This link ties three parallel axles of a folding prosthetic knee and turns together with them; measured from the middle axle, 9 mm thick, with x rearward and z up, the upper one (9 mm) lies at (4, 48.5) and the lower one (10 mm) at (−2.5, −28.5). Where they sit in the link, the axles are ground 0.03 mm over these sizes. The link runs between thrust rings 15.2 mm apart, and when folded forward it meets another 10 mm axle, whose centre then comes to (−5.4, 30.1) in the link's own frame. When the locked knee yields under the heel, a round of 6 mm radius comes close to the front edge lower down, with its centre at (−12.5, −13.5). Standing on the forefoot pulls the lower axle with 13 kN, and at full bend the rear edge lands on a flat stop 17 to 21 mm from the upper axle with 200 N m; 1,500 light links are needed a year, for use in damp and sweat.

Bending at the stop governs. The front edge is hollowed to pass the crossing axle with about 0.5 mm to spare, and the rear edge stands out farthest where it lands. That leaves a section about 15 × 15 mm: at most 200 N m / 560 mm³ = 360 MPa. Aluminium 7075-T6 yields near 500 MPa, so it holds at low weight; nickel plating guards it.

The link is 15 mm wide, with 0.2 mm of play between the rings. The upper eye has a radius of 7.5 mm, which leaves 3 mm round its hole. The lower eye has 9 mm and leaves 4 mm, so its pull gives 13 kN / (2 × 4 × 15 mm²) = 108 MPa.

The link is one flat outline with three parallel holes. Milling cuts outline and holes from one side in one set-up, which keeps the distances between the axles true. The holes are reamed to the nominal size for a press fit and have a 0.3 mm lead-in.

CAD program (CadQuery, mm):

```python
"""Back link."""

import math
import cadquery as cq

B = (10.5, 157)  # upper axle; all three are given in the knee's frame
D = (6.5, 108.5)  # middle axle, about which the link is built
G = (4, 80)  # lower axle
MAIN_D = 10
LINK_D = 9
LEAD_IN = 0.3
BACK_HALF = 7.5
BACK_TOP_R, BACK_FOOT_R = 7.5, 9
BACK_REAR = (((15.5, 28), 15), ((11.5, -4), 50))  # corners of the rear edge, with their radii; the edge stands out farthest where it lands on the flexion stop
BACK_SCOOP = ((-3.2, 42.5), (0.2, 28.5), (-9, 5.5))
BACK_WAIST = ((-9.5, -3), (-5.9, -13), (-10.2, -23))  # clears the 6 mm round in front by about 0.5 when the locked knee yields
BACK_CORNER_R, BACK_EDGE_R = 4, 1
BACK_SEATS = ((B, LINK_D), (D, LINK_D), (G, MAIN_D))


def rel(point, origin):
    return (point[0] - origin[0], point[1] - origin[1])


def tangent(p, r, q, s, side):
    """The ends of the line that touches two circles on one side."""
    a = math.atan2(q[1] - p[1], q[0] - p[0]) + side * math.acos((r - s) / math.dist(p, q))
    return (p[0] + r * math.cos(a), p[1] + r * math.sin(a)), (q[0] + s * math.cos(a), q[1] + s * math.sin(a))


def corners(face, *points):
    return [min(face.Vertices(), key=lambda v: math.dist(v.toTuple(), (*p, 0))) for p in points]


def seat(pivot, d, half):
    """A reamed hole along y, with a lead-in at both ends."""
    r, big = d / 2, d / 2 + LEAD_IN
    return (
        cq.Workplane("XY", origin=(pivot[0], 0, pivot[1]))
        .polyline([(0, -half), (big, -half), (r, LEAD_IN - half), (r, half - LEAD_IN), (big, half), (0, half)])
        .close()
        .revolve(360, (0, 0, 0), (0, 1, 0))
    )


def back_link_outline():
    top, foot = rel(B, D), rel(G, D)
    (upper, upper_r), (lower, lower_r) = BACK_REAR
    outline = (
        cq.Workplane("XY")
        .moveTo(*BACK_WAIST[2])
        .lineTo(*tangent(BACK_WAIST[2], 0, foot, BACK_FOOT_R, -1)[1])
        .threePointArc((foot[0], foot[1] - BACK_FOOT_R), tangent(foot, BACK_FOOT_R, lower, 0, -1)[0])
        .lineTo(*lower)
        .lineTo(*upper)
        .lineTo(*tangent(upper, 0, top, BACK_TOP_R, -1)[1])
        .threePointArc((top[0], top[1] + BACK_TOP_R), tangent(top, BACK_TOP_R, BACK_SCOOP[0], 0, -1)[0])
        .lineTo(*BACK_SCOOP[0])
        .threePointArc(BACK_SCOOP[1], BACK_SCOOP[2])
        .lineTo(*BACK_WAIST[0])
        .threePointArc(BACK_WAIST[1], BACK_WAIST[2])
        .close()
        .val()
    )
    side = cq.Face.makeFromWires(outline)
    side = side.fillet2D(upper_r, corners(side, upper))
    side = side.fillet2D(lower_r, corners(side, lower))
    side = side.fillet2D(BACK_CORNER_R, corners(side, BACK_SCOOP[0], BACK_SCOOP[2], BACK_WAIST[0], BACK_WAIST[2]))
    return cq.Sketch().face(side.outerWire())


link = (
    cq.Workplane("XZ", origin=(0, BACK_HALF, 0))
    .placeSketch(back_link_outline())
    .extrude(2 * BACK_HALF)
    .faces("<Y or >Y")
    .edges()
    .fillet(BACK_EDGE_R)
)
for p, d in BACK_SEATS:
    link = link.cut(seat(rel(p, D), d, BACK_HALF))

result = link
```
